At each end of an outdoor insulator, a seat is needed for live contact parts, on a flat face 34 mm from the insulator's axis. It rests on a steel waist 38 mm in diameter and 30.4 mm wide, and is drawn against it by a U strap 24 mm wide, whose two M8 bolts stand 45 mm to either side of the axis and pull with about 600 N each. The contacts are held by a third M8 bolt midway between these, whose end reaches 14.7 mm below the flat face and needs a nut there; the site is coastal, and 100,000 seats are used a year.

Two bolts pull the ends down while the waist holds up the middle, so this is a beam. A flat 2 mm strip would fold. As a channel 15 mm deep over the waist, the same sheet has a section modulus of about 208 mm³ beside the middle hole, and sees at most 600 x 45 / 208 = 130 MPa.

DC01 sheet is stamped and bent with an inside radius of one thickness, then hot-dip galvanised to about 55 µm. At the coast zinc loses some 2 to 8 µm a year, so plating of 10 µm would last only one to five years. The channel is 30 mm wide outside, which leaves 0.4 mm of play in the waist, or 0.3 mm once it is galvanised. Inside it is 26 mm, so the 24 mm strap's ears fit between the legs.

Both legs are cut to a 19 mm radius and sit on the waist. Beside it they are 22 mm deep as far as the bolts, and taper to 11 mm at the ends, where nothing bends them. The flat top lies 15 mm above the waist, so with one washer under its head the middle bolt would clear it by 0.3 mm at nominal sizes. That is too little: a 25 mm bolt may be 0.42 mm overlong, and would then touch the waist and hold the seat off it. So the contacts' designer is asked to put a second 1.6 mm washer under this bolt's head, which makes the gap 1.9 mm, or 1.5 mm with the longest bolt. The bolt then ends 13.1 mm below the flat face, still right through its nut, which ends at 8.8 mm. The model below is the bare steel, before galvanising. The three holes are 9 mm.

CAD program (OpenSCAD, mm):

```openscad
// Saddle, before galvanising.

$fn = 96;

CAP_WAIST = 38;
M8_HOLE = 9;
SADDLE_RISE = 34;
SADDLE_W = 30;
SADDLE_L = 118;
SADDLE_T = 2;
COACH_Y = 45;
CORNER_R = 3;
eps = 0.01;

// An upright with its two top corners rounded.
module arch(w, top, bottom, r) {
    hull() {
        for (side = [-1, 1])
            translate([side * (w / 2 - r), top - r])
                circle(r);
        translate([-w / 2, bottom])
            square([w, 1]);
    }
}

// The section of the bent strip: the metal lies SADDLE_T inside the outer face.
module folded() {
    difference() {
        arch(SADDLE_W, 0, -SADDLE_RISE, 2 * SADDLE_T);
        arch(SADDLE_W - 2 * SADDLE_T, -SADDLE_T, -SADDLE_RISE - eps, SADDLE_T);
    }
}

// The side view; its top corners stand clear above the strip.
module outline() {
    top = 1 + CORNER_R;
    difference() {
        offset(r = CORNER_R) offset(delta = -CORNER_R)
            polygon([
                [-SADDLE_L / 2, top], [-SADDLE_L / 2, -11], [-46, -22],
                [46, -22], [SADDLE_L / 2, -11], [SADDLE_L / 2, top]
            ]);
        translate([0, -SADDLE_RISE])
            circle(CAP_WAIST / 2);
    }
}

difference() {
    intersection() {
        rotate([90, 0, 0])
            linear_extrude(SADDLE_L + 2, center = true)
                folded();
        rotate([90, 0, 90])
            linear_extrude(2 * SADDLE_W, center = true)
                outline();
    }
    for (y = [-COACH_Y, 0, COACH_Y])
        translate([0, y, -SADDLE_T - 1])
            cylinder(h = SADDLE_T + 2, r = M8_HOLE / 2);
}
```
